- Thumb knob that clamps the tilt of a ball launcher's head. Players loosen it, set the angle and tighten it by hand.
- Datum: the metal plate that it bears on, depth counted inward.
- The plate has a 4.3 mm hole. Behind it an M4 insert lies from 3.5 to 7.5 mm deep.
- Balls may pass from 8.8 mm deep on.
- A screw head, 5.5 mm across and 2.4 mm high, sits on the same plate, 12 mm from the knob's axis.
- The clamp grips on two faces at 12 mm radius and must hold 0.3 N m with ease.
- Bare hands, sweat, no tools.
- 20,000 a year.

Fingers give about 0.15 N m on a small knurled knob. On an M4 thread that pulls 0.15 / (0.2 × 0.004) = 190 N, and two faces at 12 mm with a friction of 0.2 hold 0.9 N m, three times the need.

Grip, shoulder and thread are all round and on one axis, so the knob is turned from brass bar in one piece. Brass cuts fast, does not rust from sweat, and has no moulded-in stud to work loose.

The stud is 7.7 mm long. It fills the insert, ends 0.2 mm beyond it, and stays 1.1 mm clear of the balls. A 1.5 mm relief under the shoulder lets the thread run out, so that the knob seats flat.

The grip is 12 mm across and 11 mm long. It stands on a neck 8 mm across and 5 mm high. Without the neck, fingertips would strike the screw head, which leaves only 3 mm beside the grip.

The grip has a straight knurl of 0.8 mm pitch and 0.35 mm depth, because sweaty fingers slip on a smooth one. At a friction of 0.2, a pinch of 30 N would give only 0.2 × 30 × 0.012 = 0.07 N m, about half of what is counted on above, and the clamp would then hold 0.43 N m, too little to spare over 0.3. The knurl is rolled on the same lathe and runs out in the chamfers. Its ridges rise from a blank of 11.7 mm to the grip's 12 mm.

The model, in CadQuery:

```python
"""Tilt knob."""

import math
import cadquery as cq

KNOB_D, KNOB_L, KNOB_NECK = 12, 11, (8, 5)
KNOB_THREAD = 4
KNOB_STUD = 7.7
KNOB_RELIEF = 1.5
KNURL_PITCH, KNURL_DEPTH = 0.8, 0.35
KNURL_RIDGES = round(math.pi * KNOB_D / KNURL_PITCH)


def knob_profile():
    """Radius and height, from the tip of the stud to the top of the grip."""
    r, neck, top, core = KNOB_D / 2, KNOB_NECK[0] / 2, KNOB_NECK[1] + KNOB_L, KNOB_THREAD / 2 - 0.5
    return (
        cq.Workplane("XZ")
        .moveTo(0, -KNOB_STUD)
        .lineTo(core, -KNOB_STUD)
        .lineTo(KNOB_THREAD / 2, 0.5 - KNOB_STUD)
        .lineTo(KNOB_THREAD / 2, -KNOB_RELIEF)
        .lineTo(core, -KNOB_RELIEF)
        .lineTo(core, 0)
        .lineTo(neck, 0)
        .lineTo(neck, KNOB_NECK[1] - 0.2)
        .tangentArcPoint((0.2, 0.2))
        .lineTo(r - 0.8, KNOB_NECK[1])
        .lineTo(r, KNOB_NECK[1] + 0.8)
        .lineTo(r, top - 1)
        .lineTo(r - 1, top)
        .lineTo(0, top)
        .close()
    )


knob = knob_profile().revolve(360, (0, 0), (0, 1))

# Straight knurl for sweaty fingers; its grooves run out in the grip's chamfers
grooves = (
    cq.Workplane("XY", origin=(0, 0, KNOB_NECK[1]))
    .polarArray(KNOB_D / 2, 180 / KNURL_RIDGES, 360, KNURL_RIDGES)
    .polygon(4, 2 * KNURL_DEPTH)
    .extrude(KNOB_L)
)

result = knob.cut(grooves)
```
